Background: a robot vacuum's front rests on a swivelling wheel turret, driven from a gearbox above it. This is the gearbox's floor. Datum: swivel axis, z from the ground, mm.
- Chassis: seat z 34 round a Ø62 well; screws 2.6 at (±36,-14), (33,20), (-38.6,2).
- Turret: flat top z 27.4, journal Ø8 up to z 37.2. It carries 5 N, with up to 2.9 N of drag at the ground, and turns endlessly. Its wheels sweep round under the plate, 14 to 29 mm from the axis and up to z 32.
- Upright shaft Ø3 on the axis, 0.106 N m at most. Its gear, above z 37.8, has a Ø13 hollow underneath.
- Worm wheel shaft Ø2.5 at (-6.5,10.1), lower end z 33.9.
- Motor 32 long, 15.1 across flats, along x; axis y 19.6, z 43.55; front face x -15.5, boss Ø6.1.
- Cover 36x48.6, centred at y 7.1; screws (±10.5,-10), (10.5,23.5), z 47.2.
- Circuit board: screws (±21,-24.5), (±22,-7.5), z 53.
- Greased; 60,000 a year.

Three bearings meet in this part, so I mould it in acetal and let the steel and the turret run directly in it, without bushes.

The turret's journal turns in a socket of 8.2 mm. The weight rests on a ring 20 mm across. Drag tips the turret with 2.9 x 27.4 = 79 N mm at worst. The weight on the ring resists with 5 x 10 = 50 N mm, and the journal, held over 9.5 mm, takes the rest and the drag itself, with about 3 N at its top and 6 N at its foot.

The socket's roof, 1.6 mm thick, is also the upright shaft's bearing, and it fits inside the gear's hollow. The two shafts get only 0.15 mm of play, because they set the gears' centres.

The plate is 2 mm. Ribs 7 mm high run from screw to screw and make a stiff lattice without thick sections. A shallow spigot centres the base in the well. The board's posts rise from the same lattice and are cored from below.

The part in CadQuery (millimetres):

```python
"""Gearbox base."""

import math
import cadquery as cq

WALL, THIN, RIB = 2, 1.6, 1.2  # shells; inner mouldings; ribs
DRAFT, FINE_DRAFT = 1, 0.6  # walls; ribs, bosses and catches
BOSS_D, PILOT_D, PILOT_L, CLEAR_D = 5.5, 2.08, 8.5, 2.9  # for tapping screws 2.6
RUNNING = 0.2
GEAR_PLAY = 0.15
LEAD_IN = 0.3
COLUMN_BORE = 5.8
TURRET_Y, WELL_D, PLATE_Z = -90, 62, 34
PLATE_TOP = PLATE_Z + WALL
TURRET_TOP = 27.4
JOURNAL_D, JOURNAL_TOP, COLLAR_D = 8, 37.2, 20  # the thrust collar is wide, so that the robot's weight helps the journal to keep the turret upright
MODULE = 0.5
WORM_D = 5
WORM_WHEEL_TEETH, SPUR_PINION_TEETH, OUTPUT_TEETH, TAKE_OFF_TEETH = 28, 12, 36, 26
SPUR_CENTRES = MODULE * (SPUR_PINION_TEETH + OUTPUT_TEETH) / 2
TAKE_OFF_X = MODULE * TAKE_OFF_TEETH / 2
TAKE_OFF_Y = math.sqrt(SPUR_CENTRES**2 - TAKE_OFF_X**2)
WORM_WHEEL_AT = (-TAKE_OFF_X, TAKE_OFF_Y)
MOTOR_D = 20.1
MOTOR_FLATS = 15.1
MOTOR_L = 32
MOTOR_BOSS = (6.1, 1.6)
MOTOR_X, MOTOR_Y, MOTOR_Z = -15.5, TAKE_OFF_Y + (MODULE * WORM_WHEEL_TEETH + WORM_D) / 2, PLATE_TOP + MOTOR_FLATS / 2
GEAR_ROOF = 47.2
SOCKET_TOP = JOURNAL_TOP + RUNNING + THIN  # the roof of the turret's socket is the upright shaft's lower bearing
GEARBOX_SIZE, GEARBOX_AT, GEARBOX_CORNER = (36, 48.6), (0, 7.1), 7
GEARBOX_SCREWS = ((-10.5, -10), (10.5, -10), (10.5, 23.5))
GEARBOX_MOUNTS = ((-36, -14), (36, -14), (33, 20), (-38.6, 2))
GEARBOX_EAR, GEARBOX_RIB_Z = 9.4, 43
UPRIGHT_D = 3
SHAFT_D, SHAFT_Z = 2.5, (33.9, 55.2)
BOARD_Z = 53
BOARD_Y = -110.5
BOARD_SCREWS = ((-21, -4), (21, -4), (22, 13), (-22, 13))  # from the board's middle


def tan(degrees):
    return math.tan(math.radians(degrees))


def polar(r, degrees):
    return r * math.cos(math.radians(degrees)), r * math.sin(math.radians(degrees))


def block(size, z0, z1, at=(0, 0), r=0, grow=0):
    """A block with round corners, larger all round by grow."""
    prism = cq.Workplane("XY", origin=(*at, z0)).rect(size[0] + 2 * grow, size[1] + 2 * grow).extrude(z1 - z0)
    return prism.edges("|Z").fillet(r + grow) if r else prism


def turned(*points, at=(0, 0)):
    """A solid of revolution about z through points (r, z)."""
    return cq.Workplane("XZ", origin=(*at, 0)).polyline(points).close().revolve(360, (0, 0), (0, 1))


def peg(d, z0, z1, at=(0, 0), draft=0):
    """A boss or a hole of diameter d at z0, which narrows toward z1 by its draft."""
    return turned((0, z0), (d / 2, z0), (d / 2 - abs(z1 - z0) * tan(draft), z1), (0, z1), at=at)


def bore(d, mouth, end, at=(0, 0), draft=0):
    """A hole with a lead-in at its mouth."""
    way = math.copysign(LEAD_IN, end - mouth)
    return turned((0, mouth), (d / 2 + LEAD_IN, mouth), (d / 2, mouth + way), (d / 2 - abs(end - mouth) * tan(draft), end), (0, end), at=at)


def screw_boss(root, top, at):
    """A boss that rises or hangs from a wall, cored down to it."""
    return peg(BOSS_D, top, root, at, -FINE_DRAFT).cut(bore(PILOT_D, top, root, at, FINE_DRAFT))


def between(a, b, z, way=1):
    """A workplane midway between two places, with x along the line from a to b."""
    middle = ((a[0] + b[0]) / 2, (a[1] + b[1]) / 2, z)
    return cq.Workplane(cq.Plane(origin=middle, xDir=(b[0] - a[0], b[1] - a[1], 0), normal=(0, 0, way)))


def rib(a, b, z0, z1):
    """A rib that stands between two places."""
    return between(a, b, z0, math.copysign(1, z1 - z0)).rect(math.dist(a, b), RIB + 0.3).extrude(abs(z1 - z0), taper=FINE_DRAFT)


BOARD_POSTS = [(x, BOARD_Y - TURRET_Y + y) for x, y in BOARD_SCREWS]  # from the turret's axis
GEARBOX_RIBS = [(BOARD_POSTS[a], BOARD_POSTS[b]) for a, b in ((0, 1), (1, 2), (3, 0))]  # a lattice from mount to mount round the gearbox cover
GEARBOX_RIBS += [(BOARD_POSTS[a], GEARBOX_MOUNTS[b]) for a, b in ((0, 0), (3, 0), (3, 3), (1, 1), (2, 1), (2, 2))]
GEARBOX_RIBS += [(GEARBOX_MOUNTS[a], GEARBOX_MOUNTS[b]) for a, b in ((0, 3), (1, 2))]


def motor_room(grow=0):
    """The plan of the motor's seat: size and middle."""
    return (MOTOR_L + 0.5 + 2 * grow, MOTOR_D + 0.5 + 2 * grow), (MOTOR_X - MOTOR_L / 2, MOTOR_Y)


size, at = motor_room(THIN + 1)
base = (
    cq.Workplane("XY", origin=(0, 0, PLATE_Z))
    .circle(WELL_D / 2 + WALL + 1)
    .extrude(WALL)
    .union(block(size, PLATE_Z, PLATE_TOP, at, 2))
    .union(block(GEARBOX_SIZE, PLATE_Z, PLATE_TOP, GEARBOX_AT, GEARBOX_CORNER, 1))
)
for a, b in GEARBOX_RIBS:
    base = base.union(between(a, b, PLATE_Z).slot2D(math.dist(a, b) + GEARBOX_EAR, GEARBOX_EAR).extrude(WALL))
spigot = WELL_D / 2 - 0.15  # locates it in the well
base = base.union(turned((spigot, PLATE_Z), (spigot, PLATE_Z - 1), (spigot - LEAD_IN, PLATE_Z - 1.5), (spigot - 1.25, PLATE_Z - 1.5), (spigot - 1.35, PLATE_Z)))

# the turret's socket and thrust collar, tied by ribs, and the lower bearings of the two shafts
socket_d, sleeve = JOURNAL_D + RUNNING + 2 * THIN, TURRET_TOP + LEAD_IN
collar = peg(COLLAR_D, TURRET_TOP, PLATE_Z, draft=-DRAFT).cut(peg(COLLAR_D - 2 * THIN, TURRET_TOP, PLATE_Z, draft=DRAFT))
base = (
    base.union(collar)
    .union(peg(socket_d, sleeve, PLATE_Z, draft=-FINE_DRAFT))
    .union(peg(socket_d, PLATE_TOP, SOCKET_TOP, draft=DRAFT))
    .union(peg(BOSS_D, PLATE_Z, SHAFT_Z[0] - 1.3, WORM_WHEEL_AT, DRAFT))
)
for angle in (30, 90, 150):
    base = base.union(rib(polar(COLLAR_D / 2 - 0.8, angle), polar(COLLAR_D / 2 - 0.8, angle + 180), PLATE_Z, sleeve + 1))
base = (
    base.cut(bore(JOURNAL_D + RUNNING, sleeve, JOURNAL_TOP + RUNNING, draft=FINE_DRAFT))
    .cut(bore(UPRIGHT_D + GEAR_PLAY, SOCKET_TOP, JOURNAL_TOP))
    .cut(bore(SHAFT_D + GEAR_PLAY, PLATE_TOP, SHAFT_Z[0] - 0.1, WORM_WHEEL_AT))
)

# a fence that locates the cover, and the saddle for the motor's boss
size, at = motor_room(0.3)
fence = block(GEARBOX_SIZE, PLATE_TOP, PLATE_TOP + 1.5, GEARBOX_AT, GEARBOX_CORNER, -THIN - 0.1)
within = block(GEARBOX_SIZE, PLATE_TOP, PLATE_TOP + 1.5, GEARBOX_AT, GEARBOX_CORNER, -THIN - 0.1 - RIB)
base = base.union(fence.cut(within).cut(block(size, PLATE_TOP, GEAR_ROOF, at, grow=0.5)))
saddle = (
    cq.Workplane("XY", origin=(MOTOR_X + 0.75, MOTOR_Y, PLATE_TOP))
    .rect(1.4, 10)
    .extrude(MOTOR_Z - 0.8 - PLATE_TOP, taper=FINE_DRAFT)
    .cut(cq.Workplane("YZ", origin=(MOTOR_X - 1, MOTOR_Y, MOTOR_Z)).circle(MOTOR_BOSS[0] / 2 + 0.05).extrude(4))
)
base = base.union(saddle)

for at in GEARBOX_SCREWS:
    base = base.union(screw_boss(PLATE_TOP, GEAR_ROOF, at))
for a, b in GEARBOX_RIBS:
    base = base.union(rib(a, b, PLATE_TOP, GEARBOX_RIB_Z))
for at in BOARD_POSTS:
    base = (
        base.union(peg(BOSS_D, BOARD_Z, PLATE_TOP, at, -FINE_DRAFT))
        .cut(bore(PILOT_D, BOARD_Z, BOARD_Z - PILOT_L, at, FINE_DRAFT))
        .cut(peg(2.8, PLATE_Z, BOARD_Z - PILOT_L - WALL, at, DRAFT))
    )
for at in GEARBOX_MOUNTS:  # the ribs end at a cup round each screw
    base = (
        base.union(peg(GEARBOX_EAR - 0.6, PLATE_TOP, GEARBOX_RIB_Z + 0.5, at, FINE_DRAFT))
        .cut(peg(COLUMN_BORE, PLATE_TOP, GEARBOX_RIB_Z + 0.5, at, -FINE_DRAFT))
        .cut(peg(CLEAR_D, PLATE_Z, PLATE_TOP, at))
    )

result = base
```
